The foot of a telescoping arm has a plate on each side. This one, on the sprocket side, joins the arm to its shoulder drive and holds the sensor that measures extension. We need one.

Datum: the arm tube's axis, level with the shoulder shaft; "behind" means toward the arm's back. Sizes are in mm.
- Arm tube: 25 square 6061, its lower end 160 below the datum.
- Shoulder shaft: 12 diameter, 25 in front. It must line up with the opposite plate.
- Shoulder drive: four M5 bolts on a 47.6 circle round the shaft, straight above, straight below, and 30 degrees above and below the forward direction.
- Sensor: M10 x 0.75 bush, 64 behind and 182 above. The line turns once round its pulley and runs on in the same direction, so side load is small.

The drive stalls at 140 N·m. Take all of it on this plate.

Shaft and sensor lie on opposite sides of the tube, so one flat plate crosses it and reaches both. It is 4 mm 6061, laser-cut and welded to the tube's side. A narrow tail runs down the tube to 135 mm below the shaft and lengthens the weld.

In front, a rounded lobe reaches 58 mm from the tube's axis and surrounds the shaft and the four M5 holes. The bolts carry the torque: 140 N·m over four bolts at 23.8 mm is 1.5 kN each, which presses on the 4 mm plate with about 73 MPa. The shaft locates the arm, and it is loaded too: no bolt sits behind it, so the two forward bolts leave 2 x 1.47 kN x cos 30° = 2.5 kN for its seat. The chamfers at its ends leave 3 mm of its length, and on 12 x 3 mm that is about 71 MPa, about as much as under the bolts, and the plate bears it.

The shaft's seat is reamed to 12.03 mm in line with the opposite plate after welding, because heat would shift a finished hole. The sensor's bush screws straight into a thread in the upper corner, which saves a bracket.

The part in FreeCAD (millimetres):

```python
"""Pulley foot plate.

The origin is on the arm tube's axis, level with the shoulder shaft. x, also called v, runs toward the arm's back; y, also called s, runs up the tube.
z = 0 is the face away from the tube.
"""

import math
import FreeCAD as App
import Part
from FreeCAD import Vector


def sin(degrees):
    return math.sin(math.radians(degrees))


def cos(degrees):
    return math.cos(math.radians(degrees))


MEDIUM = 4
CLEAR = {3: 3.4, 4: 4.5, 5: 5.5, 6: 6.6, 10: 10.2}  # clearance holes
SHAFT = 12
SHAFT_BORE = SHAFT + 0.03
LEAD_IN = 0.5  # chamfer at both ends of a reamed seat
HUB_CIRCLE = 47.6  # bolt circle of the shoulder drive
ARM_OFFSET = 25  # the shaft passes in front of the tube
FOOT_BOLTS = [(-HUB_CIRCLE / 2 * cos(a), HUB_CIRCLE / 2 * sin(a)) for a in (-90, -30, 30, 90)]  # v and s from the shaft
POT_BUSH = 10
STROKE_PULLEY = (64, 182)


def rounded_face(outline, corner):
    """Face on z = 0 with an arc at each corner of the outline."""
    points = [Vector(c[0], c[1], 0) for c in outline]
    arcs = []
    for i, p in enumerate(points):
        radius = outline[i][2] if len(outline[i]) > 2 else corner
        a = (points[i - 1] - p).normalize()
        b = (points[(i + 1) % len(points)] - p).normalize()
        half = a.getAngle(b) / 2
        setback = radius / math.tan(half)
        middle = p + (a + b).normalize() * (radius / math.sin(half) - radius)
        arcs.append((p + a * setback, middle, p + b * setback))
    edges = []
    for i, (start, middle, end) in enumerate(arcs):
        edges.append(Part.LineSegment(arcs[i - 1][2], start).toShape())
        edges.append(Part.Arc(start, middle, end).toShape())
    return Part.Face(Part.Wire(edges))


def plate(outline, thickness, holes=(), corner=0, seats=()):
    """Flat piece on z = 0. outline: corners, each with its own radius if it has a third number. holes: (x, y, d); seats: (x, y, d) with a lead-in at both ends."""
    piece = rounded_face(outline, corner).extrude(Vector(0, 0, thickness))
    for x, y, d in list(holes) + list(seats):
        piece = piece.cut(Part.makeCylinder(d / 2, thickness + 2, Vector(x, y, -1)))
    for x, y, d in seats:
        for z, direction in [(thickness, -1), (0, 1)]:
            piece = piece.cut(Part.makeCone(d / 2 + LEAD_IN, d / 2, LEAD_IN, Vector(x, y, z), Vector(0, 0, direction)))
    return piece


def foot_plate(back, holes):
    front = [(-8, -135), (-8, -62, 10), (-58, -22, 15), (-58, 22, 15), (-8, 62, 10), (-8, 161)]
    shared = [(v - ARM_OFFSET, s, CLEAR[5]) for v, s in FOOT_BOLTS]
    return plate(front + back, MEDIUM, shared + holes, corner=3, seats=[(-ARM_OFFSET, 0, SHAFT_BORE)])


def make_pulley_foot_plate():
    v, s = STROKE_PULLEY
    return foot_plate([(v - 14, 147, 5), (v - 14, s + 14, 8), (v + 22, s + 14), (101, 134), (95, 20, 10), (8, -62, 10), (8, -135)], [(v, s, POT_BUSH)])


result = make_pulley_foot_plate()
Part.show(result)
```
